A ballast hook swings through 145° on this pivot. Two titanium cheeks, each 8 mm thick and 13.4 mm apart, have 10 mm bores; between them the hook's plastic bushes bear over 12 mm and have a bore of 10.24 mm. The resultant load reaches 5.4 kN. The pivot has to go in and out from one side on deck, must not work loose during months in the sea at 6,000 m, and must not squeeze the cheeks onto the hook. Eight a year.

Bending decides this pin. Supported at the middles of the cheeks, it sees 2,700 N × (10.7 − 3) mm = 20.8 N m. On a 9.9 mm diameter that is 218 MPa, against 275 MPa yield for titanium grade 2. The real supports lie nearer the hook, so this is on the safe side, but the margin is not large.

The 9.9 mm journal slides through the 10 mm bores and has 0.34 mm of play in the bushes. An 18 mm head, 4 mm thick, stops it on one side. On the other, an M8 thread takes a lock nut. The journal is 29.0 mm long where the cheeks measure 29.4 across, so the nut seats on the cheek and not on the pin's shoulder; it is run up only until the play is gone. A 6.2 mm relief groove lets the thread run out. The pin is turned from bar.

The pin has to be held while its nut is turned. The journal is loose in its bores, but a lock nut drags on the thread all the way, so with a plain round head the pin would spin with it, both going on and coming off. The head therefore has two milled flats, 16 mm across and over its full 4 mm, for a spanner.

CAD program (CadQuery, mm):

```python
"""Hook pin."""

import cadquery as cq

EDGE = 0.5  # broken edges and lead-ins
HOOK_PIN_D = 10
HOOK_PIN_HEAD = (18, 4)
HOOK_PIN_FLATS = 16  # across the head: a spanner holds the pin while its lock nut turns
HOOK_PIN_THREAD = 13
HOOK_JOURNAL_D, HOOK_PIN_SHORT, HOOK_RELIEF = HOOK_PIN_D - 0.1, 0.4, (6.2, 2.4)
FORK_Y = 6.7
FORK_T = 8
FORK_W = 2 * (FORK_Y + FORK_T)

# head with its spanner flats
head = (
    cq.Workplane("XY")
    .circle(HOOK_PIN_HEAD[0] / 2)
    .extrude(HOOK_PIN_HEAD[1])
    .intersect(
        cq.Workplane("XY").box(
            HOOK_PIN_FLATS, 2 * HOOK_PIN_HEAD[0], HOOK_PIN_HEAD[1], centered=(True, True, False)
        )
    )
)

# journal, thread relief and thread, each below the last
result = (
    head.faces("<Z").workplane()
    .circle(HOOK_JOURNAL_D / 2)
    .extrude(FORK_W - HOOK_PIN_SHORT)
    .faces("<Z").edges().chamfer(EDGE)
    .faces("<Z").workplane()
    .circle(HOOK_RELIEF[0] / 2)
    .extrude(HOOK_RELIEF[1])
    .faces("<Z").workplane()
    .circle(8 / 2)
    .extrude(HOOK_PIN_THREAD + HOOK_PIN_SHORT - HOOK_RELIEF[1])
    .faces("<Z").edges().chamfer(EDGE)
)
```
